- Needed: a closure for the rear bore of a motor's brake, to keep wood dust and chips off the linings.
- Datum: rear face of the steel brake body, z = 0, with z into the bore.
- Bore: 22 mm. At its mouth is a recess 26.8 mm wide and 1.9 deep.
- Groove in the bore: 24 mm across its floor, 2 mm wide, centred at z = 4.7.
- The motor's shaft ends at z = 15 and turns at up to 1,000 rpm; nothing may touch it.
- Nothing may stand out of the rear face, on which the motor can be set down.
- No pressure, only vibration. Up to 100 C, some oil.
- Fitted by hand, without tools or screws.
- 20,000 a year.

A push-in plug of nitrile rubber needs no screws and withstands oil. It is compression-moulded, parted on its rim.

Two things hold it. The body is 22.8 mm in a 22 mm bore, so it grips all round. A bead of 0.8 mm radius drops into the groove; it is 24.4 mm across when free and about 23.6 mm once the bore has squeezed the body. That is just clear of the groove's 24 mm floor, but the bead stands about 0.8 mm behind the groove's edge, and vibration cannot walk the plug out.

The rim, 26 mm wide and 1.5 thick, rests on the floor of the recess and stops the plug at the right depth for the bead. It lies 0.4 mm below the rear face, with 0.4 mm of room round it.

The plug is 7 mm long and ends at z = 7.4, which leaves 7.6 mm to the shaft. It is hollow from the inside, with a wall of about 2.5 mm, so it gives enough to be pushed in by hand. A chamfer starts it in the bore.

The part in OpenSCAD (millimetres):

```openscad
/*
Dust plug. z = 0 is the rim's outer face, 0.4 mm inside the brake body's rear face; z points into the bore.

PLUG_BEAD_Z is measured from the brake body's rear face.
*/

$fn = 96;

LEAD_IN = 0.4;
INNER_DRAFT = 2;
BRAKE_BORE_D = 22;
DUST_PLUG_H = 7;
DUST_PLUG_WALL = 2;
DUST_PLUG_GRIP = 0.8;
DUST_RIM_D = 26;
DUST_RIM_T = 1.5;
DUST_RIM_PLAY = 0.4;
BEAD_R = 0.8;
PLUG_BEAD_Z = 4.7;

plug_r = (BRAKE_BORE_D + DUST_PLUG_GRIP) / 2;
chamfer = 2 * LEAD_IN;
floor_r = 1;  // fillet around the hollow's floor
eps = 0.01;

// Radius of the hollow's drafted wall at height z.
function hollow_r(z) =
    BRAKE_BORE_D / 2 - DUST_PLUG_WALL - (DUST_PLUG_H - z) * tan(INNER_DRAFT);

module body() {
    rotate_extrude() {
        square([DUST_RIM_D / 2, DUST_RIM_T]);
        polygon([
            [0, 0],
            [plug_r, 0],
            [plug_r, DUST_PLUG_H - chamfer],
            [plug_r - chamfer, DUST_PLUG_H],
            [0, DUST_PLUG_H]
        ]);
        translate([plug_r, PLUG_BEAD_Z - DUST_RIM_PLAY])
            circle(BEAD_R);
    }
}

// Narrows towards the floor by the draft angle.
module hollow() {
    steps = 24;
    fillet_z = DUST_RIM_T + floor_r;
    fillet_x = hollow_r(fillet_z) - floor_r / cos(INNER_DRAFT);
    top = DUST_PLUG_H + eps;

    rotate_extrude()
        polygon(concat(
            [[0, DUST_RIM_T]],
            [for (i = [0 : steps])
                let (a = -90 + i * (90 - INNER_DRAFT) / steps)
                [fillet_x + floor_r * cos(a), fillet_z + floor_r * sin(a)]],
            [[hollow_r(top), top], [0, top]]
        ));
}

difference() {
    body();
    hollow();
}
```
